- A short prop in the soldered tube frame of a model airboat. It steadies a long sloping brace.
- Datum: the axis of the tube it stands on, 4 mm across and running fore and aft; the post stands square to it.
- The brace is a 3.2 mm tube. Its axis crosses the post's axis 21.75 mm above the datum. It runs 70 forward, 226 to port and 87 up.
- The brace is 252 mm long, and the post meets it a quarter of the way along.
- Load: a few newtons along the post when the frame is bumped.
- Soldered at both ends, used in water.
- 5,000 a year.

The post leaves the brace a longest free length of 189 mm instead of 252 mm against bending up or down. Buckling load goes with the inverse square of length, so in that plane it rises to about 1.8 times.

The force in the post itself is tiny. A 3.2 mm brass tube with a 0.35 mm wall has 3.1 mm² of metal, or 2.8 mm² at a vent hole, and 5 N gives under 2 MPa at either. I take that size because it is the brace's own diameter, so neither tube overhangs the other at the joint.

The two ends differ. The foot has a square saddle of 4.1 mm for the lower tube. The head is notched to 3.3 mm along the brace's direction, about 70° from the post's axis, so the post fits only one way round. Both notches leave 0.05 mm for solder. Sawn length is 19.75 mm.

Solder closes both ends. Without a vent, the hot air shut inside can blow a pinhole through the last joint, which then lets water in and holds it there with the flux. The post therefore has two 1 mm holes, both through its aft wall only, 6 and 15 mm above the datum and so clear of the solder at both ends. They stay open: water run in at one and out at the other rinses out the flux, and air blown through dries the tube. One hole alone would vent it, but water would hang in so narrow a tube.

The model, in build123d:

```python
"""Port post. x runs up the post from the lower tube's axis, y to port and z aft."""

from build123d import *

SIDES = (-1, 1)  # starboard, port
TUBE_D, BRACE_D, SOLDER_GAP, NOTCH_EAR = 4, 3.2, 0.05, 1
TUBE_WALL, PUSH_TUBE_WALL = 0.35, 0.5  # hard drawn
VENT_D, VENT_X = 1, (6, 15)  # clear of the solder at both ends
GRILLE_PITCH = 56.5
GRILLE_BAYS = 8
GRILLE_TOP = 90
GRILLE_BOTTOM = -31
GRILLE_HALF = GRILLE_PITCH * GRILLE_BAYS / 2
PUSH_L, CENTRE_L, CROSS_U, CROSS_END = 162, 113, (-118, -36), 198
NODE_U, STRUT_U, DIAGONAL_W, STRUT_W = -70, -64, 87, 85
BRACE_Y = 146


def rod(a, b, d, end_d=None):
    """A round bar from a to b, tapered if it has an end diameter."""
    a, b = Vector(a), Vector(b)
    plane = Plane(a, z_dir=b - a)
    if end_d:
        return Solid.make_cone(d / 2, end_d / 2, (b - a).length, plane)
    return Solid.make_cylinder(d / 2, (b - a).length, plane)


def tube_line(a, b):
    """A tube's own plane in the frame: x runs from a to b."""
    way = (Vector(b) - Vector(a)).normalized()
    across = Vector(0, 1, 0) if abs(way.Y) < 1e-6 else Vector(0, 0, 1).cross(way)
    return Plane(a, x_dir=way, z_dir=way.cross(across))


U, Y, W = (1, 0, 0), (0, 1, 0), (0, 0, 1)
POST_SHARE = GRILLE_PITCH / GRILLE_HALF
POST_U, POST_W = NODE_U * (1 - POST_SHARE), DIAGONAL_W * POST_SHARE
TUBES = {
    "Rail": (TUBE_D, (0, -GRILLE_HALF - TUBE_D / 2, 0), (0, GRILLE_HALF + TUBE_D / 2, 0), None, None),
    "Upright": (TUBE_D, (0, 0, GRILLE_BOTTOM), (0, 0, GRILLE_TOP), (Y, TUBE_D), (Y, TUBE_D)),
    "Push tube": (TUBE_D, (0, 0, 0), (-PUSH_L, 0, 0), (W, TUBE_D), None),
    "Centre tube": (TUBE_D, (0, 0, 0), (-CENTRE_L, 0, 0), (W, TUBE_D), None),
    "Cross tube": (TUBE_D, (0, GRILLE_PITCH, 0), (0, CROSS_END, 0), (U, TUBE_D), None),
    "Stringer": (TUBE_D, (CROSS_U[0], 0, 0), (CROSS_U[1], 0, 0), (Y, TUBE_D), (Y, TUBE_D)),
    "Outrigger brace": (TUBE_D, (CROSS_U[1], BRACE_Y, 0), (0, 2 * GRILLE_PITCH, 0), (Y, TUBE_D), (W, TUBE_D)),
    "Strut": (TUBE_D, (STRUT_U, 0, 0), (0, 0, STRUT_W), (U, TUBE_D), (W, TUBE_D)),
}
for side, hand in zip(SIDES, ("Starboard", "Port")):
    TUBES[hand + " diagonal"] = (BRACE_D, (NODE_U, 0, 0), (0, side * GRILLE_HALF, DIAGONAL_W), (U, TUBE_D), (W, TUBE_D))
    TUBES[hand + " post"] = (BRACE_D, (POST_U, side * GRILLE_PITCH, 0), (POST_U, side * GRILLE_PITCH, POST_W), (U, TUBE_D), ((-NODE_U, side * GRILLE_HALF, DIAGONAL_W), BRACE_D))


def tube_cuts(name):
    """In the tube's own coordinates: diameter, wall, sawn ends, and each notch as centre, way and diameter."""
    d, a, b, *mates = TUBES[name]
    plane, length = tube_line(a, b), (Vector(b) - Vector(a)).length
    own = lambda way: Vector(*[Vector(way).normalized().dot(axis) for axis in (plane.x_dir, plane.y_dir, plane.z_dir)])
    notches = [(Vector(x, 0, 0), own(mate[0]), mate[1] + 2 * SOLDER_GAP) for x, mate in zip((0, length), mates) if mate]
    return d, PUSH_TUBE_WALL if name == "Push tube" else TUBE_WALL, NOTCH_EAR * bool(mates[0]), length - NOTCH_EAR * bool(mates[1]), notches


name = "Port post"

d, wall, start, end, notches = tube_cuts(name)
with BuildPart() as part:
    with BuildSketch(Plane.YZ.offset(start)):
        Circle(d / 2)
        Circle(d / 2 - wall, mode=Mode.SUBTRACT)
    extrude(amount=end - start)
    for centre, way, size in notches:
        add(rod(centre - way * 12, centre + way * 12, size), mode=Mode.SUBTRACT)
    # vents through the aft wall only, which also let the flux be rinsed out
    add([rod((x, 0, 0), (x, 0, d), VENT_D) for x in VENT_X], mode=Mode.SUBTRACT)

result = part.part
```
